- Keeps an aluminium piston from touching its 63 H8 bore.
- Seat on the piston: 59.8 mm across and 10 mm wide, between shoulders of 62.2 mm. One shoulder is fitted only after this part is on.
- Side load: up to 276 N, when 8 kg hangs on the fully extended rod.
- Sliding speed up to 800 mm/s, on a hard, polished and greased surface.
- The piston may tilt slightly under load; edges must not dig in.
- It need not seal. Air must pass it freely.
- Air may be damp, from -20 to 70 °C, and the part may not jam if it grows.
- One for each of 20,000 cylinders a year.

A closed plastic ring could grow until it jams in the bore, so this one is split. It is injection-moulded in PA6, which is tough and slides well on a greased, hard bore.

It is 62.85 mm across. That leaves 0.075 mm per side in the bore, against 0.4 mm at the piston's shoulders, so the plastic always touches first.

The 9.6 mm width fills the seat with 0.4 mm to spare. Under 276 N it is pressed with 276 / (62.85 × 9.6) = 0.5 MPa, which is light.

PA6 swells in damp air. The 5 mm split allows the 197 mm circumference to grow by 2.5% before the ends meet, and it also lets air through.

Outside and inside lean 0.6 degrees from the middle plane. This releases the ring from both mould halves, and the slight crown keeps its edges off the bore when the piston tilts.

CAD program (build123d, mm):

```python
"""Wear ring. Split guide ring, crowned a little from its middle plane."""

import math
from build123d import *

BORE = 63
WEAR_GROOVE_D = 59.8
WEAR_W, WEAR_OD, WEAR_GAP, WEAR_DRAFT = 9.6, BORE - 0.15, 5, 0.6  # it bears before the rod cocks in its bush; the split leaves room to swell


def tan(degrees):
    return math.tan(math.radians(degrees))


def section(points, rounds=(), plane=Plane.XZ):
    """A half section through (radius, height) points; rounds: (point, radius) for each corner that is rounded."""
    with BuildSketch() as half:
        with BuildLine():
            Polyline(*points, close=True)
        make_face()
        for point, radius in rounds:
            fillet(half.vertices().sort_by_distance((*point, 0))[0], radius)
    return plane * half.sketch


inner, outer, w = WEAR_GROOVE_D / 2, WEAR_OD / 2, WEAR_W / 2
lean = w * tan(WEAR_DRAFT)
half = section([(inner, 0), (inner + lean, -w), (outer - lean, -w), (outer, 0), (outer - lean, w), (inner + lean, w)])
with BuildPart() as ring:
    revolve(half, Axis.Z)
    with BuildSketch(Plane.YZ):
        Polygon((WEAR_GAP / 2, 0), (WEAR_GAP / 2 + lean, w), (-WEAR_GAP / 2 - lean, w), (-WEAR_GAP / 2, 0), (-WEAR_GAP / 2 - lean, -w), (WEAR_GAP / 2 + lean, -w), align=None)
    extrude(amount=BORE, mode=Mode.SUBTRACT)

result = ring.part
```
